A robot's harness rises through the hollow centre of its turning joint. This part keeps the joint's grease away from the cables. It stands still on the base while the turret turns ±170° about it at up to 14 rpm.

Heights are from the underside of the base's web, upward:

- Web: 22 mm thick, bore 75 mm, four M5 threads on a 94 mm circle at 45°. The part enters from below, where a 112 mm recess is free.
- A gear with a 79 mm bore spins round it above the web.
- Lip seal 75 × 95 × 10 at 204 to 214 mm, in the turret.
- The turret's bearing plate ends at 218 mm with an 80 mm hole; grease and dust must not run over into the cables.
- Cable bushes for a 65 mm bore push 12 mm into both ends.
- 300 a year.

The bushes fix the bore at 65 mm and the seal fixes the outside at 75, which leaves a 5 mm wall. It is turned from hollow bar, so little is bored away; but the bar must be as wide as the 108 mm flange, and about 8 kg is turned off the outside for a part of 2.3 kg. C45 can be induction-hardened and ground where the lip runs.

The outside is 74.96 mm: it slides into the web's bore and clears the spinning gear by 2 mm. An 8 mm flange of 108 mm diameter fits the recess and bears on the web, with four 5.8 mm holes for M5 screws. The sliding fit in the web doesn't hold grease back, so the flange is set in liquid sealant, all the way round inside the screws.

The tube is 222 mm long above the flange, so its mouth stands 4 mm over the bearing plate. Because it is pushed up through the seal from below, its last 7.5 mm is a 15° cone that opens the lip. The cone begins at 214.5 mm, just past the seal, so the lip rests on the full cylinder.

The part in CadQuery (millimetres):

```python
"""J1 sleeve."""

import cadquery as cq

wide_m5 = 5.8  # clearance hole for M5, ISO 273 coarse
lead_in = 0.5
slip = 0.04

web_z = 96
deck_seat = 315
j1_sleeve = (65, 75)
j1_sleeve_screws = (94, 4, 45)  # circle diameter, count, first angle

sleeve_flange_t = 8
sleeve_cone = (2, 7.5)
flange_d = 108
length = deck_seat + 3 - web_z
inside, outside = j1_sleeve[0] / 2, (j1_sleeve[1] - slip) / 2

# Its end is a cone of 15 degrees, which opens the seal's lip (DIN 3760).
profile = [
    (inside, -sleeve_flange_t),
    (flange_d / 2, -sleeve_flange_t),
    (flange_d / 2, 0),
    (outside, 0),
    (outside, length - sleeve_cone[1]),
    (outside - sleeve_cone[0], length),
    (inside, length),
]

sleeve = cq.Workplane("XZ").polyline(profile).close().revolve(360, (0, 0, 0), (0, 1, 0))

# Lead-ins at both ends of the bore and on both rims of the flange
sleeve = sleeve.edges(
    cq.selectors.RadiusNthSelector(0) + cq.selectors.RadiusNthSelector(-1)
).chamfer(lead_in)

screw_circle, screw_count, screw_angle = j1_sleeve_screws
screws = (
    cq.Workplane("XY", origin=(0, 0, -sleeve_flange_t))
    .polarArray(screw_circle / 2, screw_angle, 360, screw_count)
    .circle(wide_m5 / 2)
    .extrude(sleeve_flange_t)
)

result = sleeve.cut(screws)
```
